- Roll control surface at the trailing edge of a foam wing.
- Datum: the hinge axis at the horn's station; y outward along the hinge, x forward, z up.
- Cut-out in the wing: y = −56.2 to 306.2, with an upright front face at x = 0.6.
- Wing surfaces to continue: underside at z = −5.5; thickness at the hinge about 14 mm inboard and 10.5 mm outboard; trailing edge 3.4 mm thick, 49 to 34 mm behind the hinge.
- Hinges: four bought pins, 3 mm across, with 11 mm legs, at y = −35, 70, 180 and 285.
- Travel: 22° up, 28° down.
- A horn with a 15 × 16 mm foot and an 8 × 2 mm tang is glued under y = 0, centred on x = −13.5. Its backing plate, 15 × 10 mm, sits on top. The pushrod can load it with 18 N.
- Air load: 0.06 N m about the hinge.
- 2,000 a year.

Low mass and the wing's own surface finish call for moulded bead foam. At about 0.11 litres and 150 g/l the whole surface weighs some 16 g, so it stays solid.

It is 360 mm long, with 1.2 mm free at each end. The nose is a wedge with two 31° bevels that start 0.6 mm behind the hinge. The wing's front face is upright, so 28° of travel leaves 3° in hand.

Foam alone would tear under the pushrod's load. The horn's tang passes right through a slot to the backing plate, and the two clamp the foam between them. Both have shallow beds that locate them.

A thin surface driven near one end also twists and bends. A groove along the underside, 17 mm behind the hinge, takes a 2 mm rod 280 mm long. The rod, of glass fibre, helps against bending but hardly against twist: 4,000 N/mm² × 1.6 mm⁴ is some 6,000 N mm², and the foam alone has about 10 N/mm² × 7,000 mm⁴ = 70,000 N mm². Twist therefore rests on the foam. Of the air load's 60 N mm, some 48 act outboard of the horn, on average 140 mm out, so the outer end lags by about 48 × 140 / 76,000 = 0.09 rad, or 5°. The foam's shear modulus is an estimate: load a first moulding with the 0.06 N m, spread along its length, and measure the lag before it flies. If it is more than 5°, a 2 mm steel wire in the same groove, with 79,000 N/mm² × 1.6 mm⁴ = 126,000 N mm², brings it down to some 2° for 5 g more.

The four hinge holes reach 11.5 mm behind the hinge and lie across the mould's opening, so they are drilled afterwards.

CAD program (CadQuery, mm):

```python
"""Right aileron, in the aircraft's frame: x forward from the end of the tail cone, y to the left, z up from the floor under the belly pads.

The left aileron is drawn first and then mirrored, so outward is -y in the result. AILERON_FRAME lies on the left one's hinge axis, at the horn.
"""

import math
import cadquery as cq

FIT = 0.1  # glue line and sliding play
EDGE = 3.4  # trailing edges
ROOT_Y = 106
WING_Z, DIHEDRAL, NOSE_HEIGHT = 127, 1.8, 0.24
WING = [
    (ROOT_Y + 0.3, 837, 541, 36, 0), (260, 837, 549, 35, 0), (500, 828.5, 570, 31, 0), (760, 819, 593, 27, 0),
    (830, 810, 599.5, 25, 0), (890, 792, 605, 22, 2), (932, 766, 608, 17, 7), (957, 737, 608, 13, 11),
    (972, 695, 608, 9, 15), (978, 655, 609, 6, 17), (980, 635, 612, 4.5, 18),
]
AILERON_HINGE, AILERON_SWEEP, AILERON_HINGE_Z, AILERON_SPAN = (618.5, 521), 2.7, 5.5, (-55, 305)
AILERON_HINGES = (-35, 70, 180, 285)
HINGE_GAP = 0.6
HINGE_D = 3
HINGE_LEG = 11
BEVEL = 31
ROD_D = 2
AILERON_ROD = ((-17, 14, -4.3), (-17, 294, -4.3))  # stiffener
HORN_PLATE = (15, 16, 1.5)
HORN_T = 2
HORN_TANG = (8, 10.2)
BACKING, HORN_STACK, HORN_WEDGE = (15, 10, 1.5), 9, 12
AILERON_HORN = (-13.5, -5, 0)  # x, z, tilt


def underside(y):
    """Height of the wing's flat underside."""
    return WING_Z + (y - ROOT_Y) * math.tan(math.radians(DIHEDRAL))


AILERON_FRAME = (
    cq.Workplane("XY", origin=(*AILERON_HINGE, underside(AILERON_HINGE[1])))
    .transformed(rotate=(DIHEDRAL, 0, 0))
    .transformed(rotate=(0, 0, -AILERON_SWEEP))
    .transformed(offset=(0, 0, AILERON_HINGE_Z))
)


def upright(x, y, z):
    """The plane of side outlines (x, z) at a point of the aileron's frame; its normal points to the right."""
    return AILERON_FRAME.transformed(rotate=(90, 0, 0), offset=(x, y, z))


def eased(rows, count, sizes):
    """Rows at even steps, on curves that pass through the given ones and never overshoot them."""
    steps = [math.hypot(b[0] - a[0], max(abs(v - u) for u, v in zip(a[1:1 + sizes], b[1:1 + sizes]))) for a, b in zip(rows, rows[1:])]
    rates = [[(v - u) / h for u, v in zip(a, b)] for a, b, h in zip(rows, rows[1:], steps)]
    slopes = [rates[0], *([2 * p * q / (p + q) if p * q > 0 else 0 for p, q in zip(a, b)] for a, b in zip(rates, rates[1:])), rates[-1]]
    out = []
    for i in range(count):
        s, k = i * sum(steps) / (count - 1), 0
        while k < len(steps) - 1 and s > steps[k]:
            s, k = s - steps[k], k + 1
        t, h = s / steps[k], steps[k]
        out.append([(1 + 2 * t) * (1 - t) ** 2 * a + t * (1 - t) ** 2 * h * p + t * t * (3 - 2 * t) * b + t * t * (t - 1) * h * q
                    for a, b, p, q in zip(rows[k], rows[k + 1], slopes[k], slopes[k + 1])])
    return out


def foil(y, lead, trail, nose, upper, lower):
    """A wing section at y. upper, lower: heights at the crest and at the trailing edge."""
    def point(f, crest, tail):
        u = (f - 0.3) / 0.7
        z = nose + (crest - nose) * math.sqrt(1 - (1 - f / 0.3) ** 2) if u < 0 else tail + (crest - tail) * (1 - 1.55 * u * u + 0.55 * u ** 3)
        return cq.Vector(lead + (trail - lead) * f, y, z)

    shares = [1 - math.cos(k * math.pi / 22) for k in range(12)]
    points = [*(point(f, *upper) for f in shares[::-1]), *(point(f, *lower) for f in shares[1:])]
    return cq.Wire.assembleEdges([
        cq.Edge.makeSpline(points, parameters=[float(i) for i in range(len(points))]),
        cq.Edge.makeLine(points[-1], points[0]),
    ])


def wing_rows():
    """Sections of the wing: y, leading and trailing edge, underside, nose and crest."""
    return [(y, lead, trail, low := underside(y) + curl, low + NOSE_HEIGHT * t + curl / 20, low + t) for y, lead, trail, t, curl in eased(WING, 40, 2)]


def wing_panel():
    return cq.Solid.makeLoft([foil(y, lead, trail, nose, (top, low + EDGE), (low, low)) for y, lead, trail, low, nose, top in wing_rows()])


def surface_blank(span):
    """What is kept of the skin behind the hinge: a nose with two bevels."""
    back = HINGE_GAP + 20 * math.tan(math.radians(BEVEL))
    return (
        upright(0, span[0], 0)
        .polyline([(-HINGE_GAP, -0.8), (-HINGE_GAP, 0.8), (-back, 20.8), (-110, 20.8), (-110, -20.8), (-back, -20.8)])
        .close()
        .extrude(span[0] - span[1])
    )


def groove(a, b, d, depth):
    """A round-bottomed channel for a tube from a to b, along the frame's y and open downward."""
    return (
        upright(*a)
        .moveTo(-d / 2, -depth)
        .lineTo(d / 2, -depth)
        .lineTo(d / 2, 0)
        .threePointArc((0, d / 2), (-d / 2, 0))
        .close()
        .extrude(-math.dist(a, b))
    )


def surface_pockets(horn, stiffener):
    """Beds of the horn and its backing plate, the slot for its tang, and the stiffener's groove."""
    horn_frame = AILERON_FRAME.transformed(rotate=(0, horn[2], 0), offset=(horn[0], 0, horn[1]))
    backing_frame = horn_frame.transformed(rotate=(0, -HORN_WEDGE, 0), offset=(0, 0, HORN_STACK))
    return [
        horn_frame.rect(HORN_PLATE[0] + 2 * FIT, HORN_PLATE[1] + 2 * FIT).extrude(-5),
        horn_frame.transformed(offset=(0, 0, -1)).rect(HORN_TANG[0] + 2 * FIT, HORN_T + 2 * FIT).extrude(15),
        groove(*stiffener, ROD_D + FIT, 6),
        backing_frame.rect(BACKING[0] + 2 * FIT, BACKING[1] + 2 * FIT).extrude(5),
    ]


def drilled(y, d, depth):
    """A drilled hole backward from the hinge axis, with its 118 degree point."""
    return (
        AILERON_FRAME.transformed(rotate=(0, 0, 180), offset=(0, y, 0))
        .polyline([(-1, 0), (depth + 0.3 * d, 0), (depth, d / 2), (-1, d / 2)])
        .close()
        .revolve(360, (0, 0, 0), (1, 0, 0))
    )


def make_left_aileron():
    aileron = surface_blank(AILERON_SPAN).intersect(cq.Workplane(obj=wing_panel()))
    for pocket in surface_pockets(AILERON_HORN, AILERON_ROD):
        aileron = aileron.cut(pocket)
    for y in AILERON_HINGES:
        aileron = aileron.cut(drilled(y, HINGE_D, HINGE_LEG + 0.5))
    return aileron


left = make_left_aileron()

result = left.mirror("XZ")
```
